The lower half of a toy truck's battery capsule; 100,000 a year, indoors. From the capsule's centre, x runs forwards, y left and z up. The upper half, 37 mm across, meets it at z = 0 and spans y = -43.5 to 46.5. Two AA cells (at most 14.5 x 50.5 mm) lie along y at x = ±7.35, between sprung contact plates whose faces are 53.3 mm apart about y = 4: two, each 11 mm wide, at the right end and one 25.7 mm wide, which bridges the cells, at the left. A switch board rests at z = 6.2 near y = -30.5. A threaded bush, 11 mm round with a 12 mm square flange, sits on the axis in the right end. The lid bears on the base at z = 11, y = 36, where its M2.5 screw comes down; a 4.8 mm washer on the screw's neck, under the lid, keeps it captive. The motor's lead leaves through a notch in the upper half's front at y = -34.6, and its grommet, 5.8 mm wide and 1.25 mm thick inside the skin, stands on the base at z = 0. The base's foot stands on a deck at z = -18.5, held by 8.5 mm bolts at x = 30, y = ±15. The deck begins at x = 20, so the barrel hangs out behind it. A bracket above bears on it at z = -14.5 and presses down with 75 N at each bolt.

A half-shell with many seats inside suits ABS moulding: one core, drawn upwards, forms all of the inside. The skin is 1.6 mm thick.

The foot is 3 mm thick, and a 13 mm boss, 1 mm high, surrounds each bolt hole to meet the bracket. On that ring of 69 mm², 75 N gives only 1.1 MPa. A hollow stand joins foot and barrel with a 1 mm radius at the corner.

Two cross ribs, hollowed to a 7.4 mm radius under each cell, carry the cells. At each end a bulkhead has slots for the contact plates and a stop behind each spring leaf. Four tubes take tapping screws into the upper half, and the pair near the right end also carries the board.

Two ribs under the bush's square flange stop it from turning, and one behind holds it in. The lid's screw gets a boss for a brass insert, because a thread in plastic would wear with each change of cells.

CAD program (CadQuery, mm):

```python
"""Capsule base. The solid's origin is the capsule's centre; DECK_Z, U_Z, CAPSULE_X, CAPSULE_Z and BASE_HOLES are measured on the truck, from the ground under its rear axle."""

import math
import cadquery as cq

PITCH = 30
HOLE_D = 9
WIDTH = 20  # of the bracket that bears on the foot
DRAFT = 0.6
CORNER_R, ROOT_R, RIB_ROOT_R = 1, 0.75, 0.5  # inside corners of the thin-walled mouldings: upright, at a floor, at a rib's root
LEG = 14.5  # from a bracket's outer face to the hole in its other leg
PLAY = 0.2  # play of a moulded seat, across it
DECK_Z, DECK_HALF = 49.5, 25
FOOT_T, FOOT_BOSS_H, FOOT_BOSS_D = 3, 1, 13
U_Z = DECK_Z + FOOT_T + FOOT_BOSS_H
SCREW_CLEAR = 2.5
SCREW_BORE = 4.6
SCREW_BOSS = 5.2
SCREW_TUBE = 7
CAPSULE_X, CAPSULE_Z, CAPSULE_R, CAPSULE_WALL = -PITCH, U_Z + LEG, 18.5, 1.6
BARREL_FROM, BARREL_TO, CAPSULE_END, STAND_FROM = -26, 28, -43.5, -20
END_RING_D, END_RING_H, END_BORE = 15, 1, 9.6
LID_FROM = -21.7
LID_TO = 29.7
LID_SCREW_Y = 36
LID_SEAT_Z = 11
NOTCH_Y = -34.6
NOTCH_H = 3
FOOT_NICK = (-8, 3, 1.2)  # in the foot's front edge: where, how wide, how deep
FOOT_RELIEF = 1  # beside the stand the foot begins so far in front of it, where the mould's halves shut on a slope
CELL_L = 50.3
CELL_X = 7.35
BAY_Y = (LID_FROM + LID_TO) / 2
SADDLE_Y, BAY_R = 15, 7.4
CONTACT_T = 0.25
CONTACT_W = 11
CONTACT_FOOT = 7
CONTACT_STAND = 1.5
HOLDER_TOP = 5.5
LEAF_W = 4.4
LEAF_SLIT = 0.8
LEAF_STOP_Z = -2
PLATE_Y = CELL_L / 2 + CONTACT_STAND  # from the middle of the bay to a contact's face
SWITCH_Y = -30.5
BOARD_Z = 6.2
SPIGOT_D, SPIGOT_H = 4.7, 1
NEAR_SCREW, FAR_SCREW, NEAR_SEAT_Z, FAR_SEAT_Z = (9.6, SWITCH_Y), (7.5, 38.5), -3.3, -9
LID_SEAT_T = 1.5
NECK_L = 4.5
RETAINER_D = 4.8
RETAINER_T = 0.25
INSERT_D = 3.5
INSERT_L = 4
INSERT_BOSS = 7.2
LID_SCREW_Z = LID_SEAT_Z + LID_SEAT_T
INSERT_Z, RETAINER_Z = LID_SCREW_Z - NECK_L, LID_SEAT_Z - 2 * RETAINER_T
GROMMET_T = 1.3
BUSH_D = 11
BUSH_FLANGE = 12
BUSH_FLANGE_T = 1.4
BUSH_FLANGE_AT = 3
TAN_DRAFT = math.tan(math.radians(DRAFT))


def prism(x0, x1, y0, y1, z0, z1, draft=0):
    """A rectangle, extruded from height z0 to z1. With draft it narrows toward z1."""
    return (
        cq.Workplane("XY", origin=((x0 + x1) / 2, (y0 + y1) / 2, z0))
        .rect(abs(x1 - x0), abs(y1 - y0))
        .extrude(z1 - z0, taper=draft)
    )


def post(d, x, y, z0, z1, draft=DRAFT, plane=cq.Plane.XY()):
    """A round boss or cored hole, d across at z0, that narrows toward z1."""
    start = cq.Plane(plane.toWorldCoords((x, y, z0)), plane.xDir, plane.zDir * math.copysign(1, z1 - z0))
    length = abs(z1 - z0)
    if draft:
        solid = cq.Solid.makeCone(d / 2, d / 2 - length * math.tan(math.radians(draft)), length)
    else:
        solid = cq.Solid.makeCylinder(d / 2, length)
    return cq.Workplane(obj=solid.moved(cq.Location(start)))


def nearest(shapes, *point):
    target = cq.Vertex.makeVertex(*point)
    return min(shapes.vals(), key=lambda shape: shape.distance(target))


BASE_HOLES = [(0, -PITCH / 2), (0, PITCH / 2)]


def capsule_body(inset):
    """Barrel and domes, inset from the skin; the near dome ends flat."""
    r, end = CAPSULE_R - inset, CAPSULE_END + END_RING_H + inset
    cut_angle = math.acos((BARREL_FROM - end) / r)
    middle = (cut_angle + math.pi / 2) / 2
    return (
        cq.Workplane("YZ")
        .moveTo(end, 0)
        .lineTo(end, -r * math.sin(cut_angle))
        .threePointArc((BARREL_FROM - r * math.cos(middle), -r * math.sin(middle)), (BARREL_FROM, -r))
        .lineTo(BARREL_TO, -r)
        .threePointArc((BARREL_TO + r * math.sqrt(0.5), -r * math.sqrt(0.5)), (BARREL_TO + r, 0))
        .close()
        .revolve(360, (0, 0, 0), (1, 0, 0))
    )


ALONG_CAPSULE = cq.Plane((0, 0, 0), (1, 0, 0), (0, 1, 0))
FOOT_Z = DECK_Z - CAPSULE_Z
BUSH_Y = CAPSULE_END + END_RING_H + 0.6
WALL_Y = PLATE_Y + CONTACT_T + 1.1  # from the middle of the bay to a bulkhead


def within_capsule(body, *features):
    """Adds what of these ribs and bosses lies inside the shell."""
    room = capsule_body(CAPSULE_WALL / 2)
    for feature in features:
        body = body.union(feature.intersect(room))
    return body


def capsule_half(side):
    """What both shells have: skin, seams of the domes, end ring, and the seat of the threaded bush."""
    body = capsule_body(0)
    body = body.union(post(END_RING_D, 0, 0, CAPSULE_END, CAPSULE_END + END_RING_H + 1, 0, ALONG_CAPSULE))
    body = body.cut(post(END_RING_D - 2.4, 0, 0, CAPSULE_END, CAPSULE_END + 0.5, 45, ALONG_CAPSULE))
    for y in (LID_FROM - 2, LID_TO + 1.6):
        body = body.cut(prism(-30, 30, y - 0.3, y + 0.3, -30, 30).cut(capsule_body(0.2)))
    body = body.cut(prism(-30, 30, -60, 60, 0, -side * 30))
    body = body.cut(capsule_body(CAPSULE_WALL))
    flange = BUSH_Y + BUSH_FLANGE_AT
    body = within_capsule(body, prism(-12, 12, CAPSULE_END, flange, side * 12, 0, DRAFT))
    body = body.cut(post(END_BORE, 0, 0, CAPSULE_END, BUSH_Y, 0, ALONG_CAPSULE))
    return body.cut(post(BUSH_D + PLAY, 0, 0, BUSH_Y - 0.05, flange, 0, ALONG_CAPSULE))


def contact_holder(end):
    """At each end of the bay a bulkhead, a ledge for the contacts to stand on, ribs behind them, lips in front and a stop behind each leaf"""
    edge, gap, top = CELL_X + CONTACT_W / 2, CELL_X - CONTACT_W / 2, HOLDER_TOP
    face, back = PLATE_Y, WALL_Y + 0.8
    low = -CONTACT_FOOT - 1

    def block(x0, x1, near, far, z0, z1):
        return prism(x0, x1, BAY_Y + end * near, BAY_Y + end * far, z0, z1, DRAFT)

    def lip(points, way=1):
        outline = [(way * x, BAY_Y + end * y) for x, y in points]
        return (
            cq.Workplane("XY", origin=(0, 0, low))
            .polyline(outline[:: way * end])  # counterclockwise on either side
            .close()
            .extrude(top - low, taper=DRAFT)
        )

    walls = [
        block(-CAPSULE_R, CAPSULE_R, WALL_Y, WALL_Y + 1.5, -CAPSULE_R, 0),
        block(-edge - 1, edge + 1, WALL_Y + 0.15, WALL_Y + 1.35, -1, top),
        block(-CAPSULE_R, CAPSULE_R, face - 1.6, back, -CAPSULE_R, -CONTACT_FOOT),
    ]
    side_lip = [
        (edge - 0.8, face - 1.25),
        (edge + 1.4, face - 1.25),
        (edge + 1.4, back),
        (edge, back),
        (edge, face),
        (edge - 0.8, face),
    ]
    for way in (-1, 1):
        walls.append(lip(side_lip, way))
        for x in (way * CELL_X - 3.7, way * CELL_X + 3.7):
            walls.append(block(x - 0.7, x + 0.7, face + CONTACT_T, back, low, top))
        walls.append(block(way * (edge + 1), way * CAPSULE_R, face - 1.3, back, low, 0))
        leaf = LEAF_W / 2 + LEAF_SLIT
        walls.append(block(way * CELL_X - leaf, way * CELL_X + leaf, face - 0.3, back, low, LEAF_STOP_Z))
    if end < 0:
        middle_lip = [
            (-gap - 0.8, face - 1.25),
            (gap + 0.8, face - 1.25),
            (gap + 0.8, face),
            (gap, face),
            (gap, back),
            (-gap, back),
            (-gap, face),
            (-gap - 0.8, face),
        ]
        walls.append(lip(middle_lip))
    else:
        walls.append(block(-2, 2, back, LID_SCREW_Y - BAY_Y, -CAPSULE_R, top - 0.5))
    return walls


front = CAPSULE_R + 0.2
body = capsule_half(-1)

# the stand: a hollow block under the barrel's front half, and a foot with two bolt holes
lean = -FOOT_Z * TAN_DRAFT
stand_l, stand_y = DECK_HALF - STAND_FROM, (STAND_FROM + DECK_HALF) / 2
stand = (
    cq.Workplane("XY")
    .center(front / 2, stand_y)
    .rect(front, stand_l)
    .workplane(offset=FOOT_Z)
    .center(lean, 0)
    .rect(front, stand_l - 2 * lean)
    .loft(ruled=True)
)
body = body.union(stand.cut(capsule_body(CAPSULE_WALL / 2)))
# a drafted pocket whose walls run into its floor with a radius
pocket = (
    cq.Workplane("XY", origin=((front + 1) / 2, stand_y, 0))
    .placeSketch(cq.Sketch().rect(front - 5, stand_l - 4).vertices().fillet(CORNER_R))
    .extrude(FOOT_Z + CAPSULE_WALL + 0.6, taper=DRAFT)
    .faces("<Z")
    .edges()
    .fillet(ROOT_R)
)
body = body.cut(pocket)
toe = -CAPSULE_X + WIDTH / 2 + 1
foot = prism(front - 0.1, toe, -DECK_HALF, DECK_HALF, FOOT_Z, FOOT_Z + FOOT_T).edges("|Z and >X").fillet(6)
body = body.union(foot)
body = body.newObject([nearest(body.edges(), front + lean, 0, FOOT_Z + FOOT_T)]).fillet(CORNER_R)
body = body.cut(prism(front - 1, front + FOOT_RELIEF, -DECK_HALF, STAND_FROM, FOOT_Z, FOOT_Z + FOOT_T))
nick_y, nick_w, nick_depth = FOOT_NICK
body = body.cut(
    prism(toe - nick_depth, toe + 1, nick_y - nick_w / 2, nick_y + nick_w / 2, FOOT_Z + FOOT_T, FOOT_Z + FOOT_T - nick_depth)
)
for _, y in BASE_HOLES:
    body = body.union(post(FOOT_BOSS_D, -CAPSULE_X, y, FOOT_Z + FOOT_T, FOOT_Z + FOOT_T + FOOT_BOSS_H))
    body = body.cut(post(HOLE_D, -CAPSULE_X, y, FOOT_Z + FOOT_T + FOOT_BOSS_H, FOOT_Z, -DRAFT))

# saddles for the cells
for y in (BAY_Y - SADDLE_Y, BAY_Y + SADDLE_Y):
    saddle = prism(-CAPSULE_R + 1, front - 1, y - 0.75, y + 0.75, FOOT_Z + 1, -3, DRAFT)
    in_barrel = saddle.intersect(capsule_body(CAPSULE_WALL / 2))
    in_stand = saddle.intersect(prism(1, front, STAND_FROM, DECK_HALF, FOOT_Z, 0))
    body = body.union(in_barrel.union(in_stand))
    flanks = [nearest(body.faces(), 0, y + way, FOOT_Z / 2) for way in (-1, 1)]
    roots = [edge for face in flanks for edge in face.Edges() if edge.Center().z < -3.1]
    body = body.newObject(roots).fillet(RIB_ROOT_R)
for way in (-1, 1):
    body = body.cut(post(2 * BAY_R, way * CELL_X, 0, BAY_Y - 20, BAY_Y + 20, 0, ALONG_CAPSULE))
for end in (-1, 1):
    body = within_capsule(body, *contact_holder(end))
    roots = [(x, BAY_Y + end * y, CAPSULE_WALL - CAPSULE_R) for x in (-3, 3) for y in (PLATE_Y - 1.6, WALL_Y + 1.5)]
    edges = body.edges()
    body = body.newObject(list({nearest(edges, *root) for root in roots})).fillet(RIB_ROOT_R)

# the lid's boss: a pocket for the screw's washer, room for its thread to back out, and the insert's hole
body = within_capsule(body, post(INSERT_BOSS + 0.6, 0, LID_SCREW_Y, -CAPSULE_R, LID_SEAT_Z))
body = body.cut(post(RETAINER_D + 0.3, 0, LID_SCREW_Y, LID_SEAT_Z, RETAINER_Z, 0))
body = body.cut(post(INSERT_D + 0.4, 0, LID_SCREW_Y, RETAINER_Z, INSERT_Z))
body = body.cut(post(INSERT_D, 0, LID_SCREW_Y, INSERT_Z, INSERT_Z - INSERT_L - 1, 0))
body = body.cut(post(INSERT_D + 1, 0, LID_SCREW_Y, -CAPSULE_R, INSERT_Z - INSERT_L - 2.5))

# a rib behind its flange holds the bush in, and two under it keep it from turning
behind = BUSH_Y + BUSH_FLANGE_AT + BUSH_FLANGE_T + PLAY
body = within_capsule(
    body,
    prism(-12, 12, behind, behind + 1.3, -CAPSULE_R, 0, DRAFT),
    *[prism(x - 0.7, x + 0.7, CAPSULE_END + 3, behind + 0.5, -CAPSULE_R, -BUSH_FLANGE / 2 - 0.05, DRAFT) for x in (-2.8, 2.8)],
)
body = body.cut(post(BUSH_D + PLAY, 0, 0, behind - 0.5, behind + 2, 0, ALONG_CAPSULE))

# two ribs carry the lead's grommet, and their horns stand behind it; one runs into a screw boss
for y in (behind + 0.65, 2 * NOTCH_Y - behind - 0.65):
    rib_from = NEAR_SCREW[0] if y < NOTCH_Y else NEAR_SCREW[0] + 1
    rib = prism(rib_from, CAPSULE_R, y - 0.75, y + 0.75, -CAPSULE_R, NOTCH_H, DRAFT)
    body = within_capsule(body, rib.intersect(prism(0, CAPSULE_R, CAPSULE_END, 0, -CAPSULE_R, 0)))
    body = body.union(rib.intersect(capsule_body(CAPSULE_WALL + GROMMET_T + 0.1)))

# screw bosses; the near pair carries the board
for (x, y), seat, top in ((NEAR_SCREW, NEAR_SEAT_Z, BOARD_Z), (FAR_SCREW, FAR_SEAT_Z, 0)):
    for way in (-1, 1):
        body = within_capsule(
            body,
            post(SCREW_TUBE + 0.3, way * x, y, -CAPSULE_R, min(seat + 1.5, top)),
            post(SCREW_BOSS, way * x, y, seat, top),
        )
        body = body.cut(post(SCREW_BORE + 0.3, way * x, y, -CAPSULE_R, seat))
        if top == 0:
            body = body.union(post(SPIGOT_D, way * x, y, 0, SPIGOT_H, 3))
        body = body.cut(post(SCREW_CLEAR + 0.2, way * x, y, top + SPIGOT_H, seat))

result = body
```
